A lab robot's sheet bumper bulges round a scanner at one corner, while the skirt below it does not. This part joins the two, closes the step and holds the bumper's lower edge to the chassis. Datum: the robot's middle; x toward this end, y left, mm.
- Bumper's inner face: radius 62 about (546,−291); straight at x 608 to y −241; radius 748 through 10° inward; straight on; then a corner of radius 58 to y 313.
- Skirt's inner face, directly below: radius 58 about (485,−255), then x 543 to y 129; beyond that it curves in and joins the bumper's line.
- Chassis: end face at x 480. Lugs with M8 threads at (495,±161) rest on this part's top.
- The scanner's slot begins 26 above the bumper's lower edge.
- Load: 500 N from a foot or trolley, anywhere along the edge.
- 20 a year, used indoors.

One flat plate can do all three jobs. Its outer edge follows the bumper's inner face, where it is stitch welded. Its inner edge runs 20 mm inside the skirt's inner face, at x 523 along the straight. So it is 85 mm wide at the bulge, where there is a step to close, and 20 mm at the far corner, where bumper and skirt coincide.

Two tongues, 24 mm wide with 9 mm holes, reach back under the lugs and stop 3 mm short of the chassis.

I choose 5 mm S235. The worst push lands at the far corner, 100 mm beyond a tongue: 500 N × 100 mm = 50 N m beside the tongue, where the plate is 25 mm wide, so 50,000/(5·25²/6) = 96 MPa, less than half the yield point. The plate also stays far below the scanner's slot. Laser cutting follows the arcs without a tool.

CAD program (build123d, mm):

```python
"""Bumper rib. Stiffens the strip below the scanner's slot and closes the bulge over the skirt; two tongues reach back to the chassis."""

from build123d import *

CLEAR = {2.5: 2.9, 3: 3.4, 4: 4.5, 5: 5.5, 6: 6.6, 8: 9, 10: 11}
UP = (0, 0, 1)
HALF_W, SHEET = 315, 2
PLATE = 10  # chassis plates
WALL_Y = 166
CHASSIS_X = 480
FRAME_X, PANEL_X = 485, 445
FORMER_T = 5
FORMER_W = 22
LUG_AT = (CHASSIS_X + 15, WALL_Y - PLATE / 2)
CORNER_R = 60
COVER_RUN = [32, (-48, 8), 22, (138, 64), 50, (10, 750), None, (80, CORNER_R), None]
SKIRT_RUN = [39, (90, CORNER_R), 384, (10, 750), None, (80, CORNER_R), None]


def outline(points, r=0):
    """A flat face on XY with its corners rounded by r."""
    face = Face(Wire.make_polygon(points))
    face = face if face.normal_at().Z > 0 else Face(Wire.make_polygon(points[::-1]))
    return face.fillet_2d(r, face.vertices()) if r else face


def panel(x0, x1, y0, y1, r=0):
    return outline([(x0, y0), (x1, y0), (x1, y1), (x0, y1)], r)


def rod(d, z0, z1):
    return Solid.make_cylinder(d / 2, z1 - z0, Plane.XY.offset(z0))


def plain(d, depth, over=1):
    """A hole that runs down from the origin."""
    return rod(d, -depth, over)


def cut(tool, *places):
    """Takes the tool's shape out of the part being built, at each place."""
    with Locations(*(places or [Pos()])):
        add(tool, mode=Mode.SUBTRACT)


def spots(points, z=0):
    return [Pos(x, y, z) for x, y in points]


def walk(run):
    """The stretches of a run: each one's starting place (x along it, y inward) and its length, or its angle and radius."""
    def step(at, leg):
        if not isinstance(leg, tuple):
            return at * Pos(leg, 0)
        r = leg[1] if leg[0] > 0 else -leg[1]
        return at * Pos(0, r) * Rot(0, 0, leg[0]) * Pos(0, -r)

    at, out = Pos(PANEL_X + 1, -HALF_W), []
    for k, leg in enumerate(run):
        if leg is None:
            leg = at.position.X - PANEL_X - 1 if k == len(run) - 1 else (HALF_W - step(at, run[k + 1]).position.Y) / Plane(at).x_dir.Y
        out.append((at, leg))
        at = step(at, leg)
    return out


def along(stretch, share, inward=0):
    at, leg = stretch
    if not isinstance(leg, tuple):
        return at * Pos(leg * share, inward)
    r = leg[1] if leg[0] > 0 else -leg[1]
    return at * Pos(0, r) * Rot(0, 0, leg[0] * share) * Pos(0, inward - r)


def run_edges(run, inward):
    points = [[along(stretch, share, inward).position for share in (0, 0.5, 1)] for stretch in run]
    return [Edge.make_three_point_arc(*p) if isinstance(leg, tuple) else Edge.make_line(p[0], p[2]) for p, (_, leg) in zip(points, run)]


def both_ends(run, inward):
    """The plan of the platform inside the covers of both ends."""
    half = run_edges(run, inward) + [Edge.make_line((PANEL_X + 1, HALF_W - inward), (-PANEL_X - 1, HALF_W - inward))]
    return Face(Wire(half + [edge.rotate(Axis.Z, 180) for edge in half]))


COVER = walk(COVER_RUN)
SKIRT_PLAN = walk(SKIRT_RUN)
LUG_PLACES = [(LUG_AT[0], side * LUG_AT[1]) for side in (-1, 1)]

with BuildPart() as rib:
    extrude((both_ends(COVER, SHEET) - both_ends(SKIRT_PLAN, FORMER_W)) & panel(FRAME_X + 5, 700, -400, 400), FORMER_T, dir=UP)
    for x, y in LUG_PLACES:
        extrude(both_ends(COVER, FORMER_W / 2) & panel(x - 12, 700, y - 12, y + 12), FORMER_T, dir=UP)
    cut(plain(CLEAR[8], FORMER_T), *spots(LUG_PLACES, FORMER_T))

result = rib.part
```
